- Job: fixes the guide tube of a removable boarding handle to the side of a boat dock.
- Datum: centre of the tube's rear face, which lies flat on this part. The tube is 6061-T6 aluminium, 61 mm square and 152.4 mm long, and stands upright.
- A screw seat 25.4 mm across stands 9.5 mm out from one side of the tube at mid-height.
- Dock side: flat frame face 200 mm high, taking the installer's 3/8 in bolts.
- The lowered handhold rests on this part's top edge, which must be at least 10 mm above the tube. The handhold's bare metal ends 10.6 mm behind the tube's rear face.
- Load: 890 N, downward or level in any direction, 1,143 mm above the datum and 272 mm in front of it.
- Outdoors, wet, with frost.
- 2,000 a year.

Aluminium 6061-T6 welds to the tube and needs no coating. A flat blank with round holes suits laser cutting from 1/4 in sheet, followed by deburring.

The plate is 152.4 x 177.8 mm, so it runs 12.7 mm past each end of the tube and gives the handhold a landing clear of it. At 6.35 mm thick it stays inside the 10.6 mm of bare metal.

Six 10.3 mm holes clear the bolts. Their columns are 108 mm apart, 14 mm outside the screw seat, which leaves room for a socket. The top pair sits 152.4 mm above the lower edge, because an outward pull pivots the plate there; each top bolt then carries about 2.8 kN.

That force, 23.5 mm from the tube's side, bends a 63 mm strip to about 155 MPa. The parent metal stands it, but the strip softened by welding may take a small set, so this needs a test. Corners are rounded to 9.5 mm.

The part in CadQuery (millimetres):

```python
"""Plate, lying on its dock side. The origin is the middle of its lower edge, y points up the dock, and the brief's datum is at (0, 88.9, 6.35)."""

import cadquery as cq

INCH = 25.4
PLATE_W = 6 * INCH
PLATE_H = 7 * INCH
PLATE_T = INCH / 4
PLATE_R = 3 / 8 * INCH
BOLT_HOLE = 13 / 32 * INCH  # clearance for the dock's 3/8 in bolts
BOLT_SPAN = 4.25 * INCH
BOLT_ROWS = (1 * INCH, 3 * INCH, 6 * INCH)  # above the lower edge
BOLT_POINTS = [(side * BOLT_SPAN / 2, row) for side in (-1, 1) for row in BOLT_ROWS]

plate = (
    cq.Workplane("XY")
    .box(PLATE_W, PLATE_H, PLATE_T, centered=(True, False, False))
    .edges("|Z")
    .fillet(PLATE_R)
    .faces(">Z")
    .workplane(origin=(0, 0, PLATE_T))
    .pushPoints(BOLT_POINTS)
    .hole(BOLT_HOLE)
)

result = plate
```
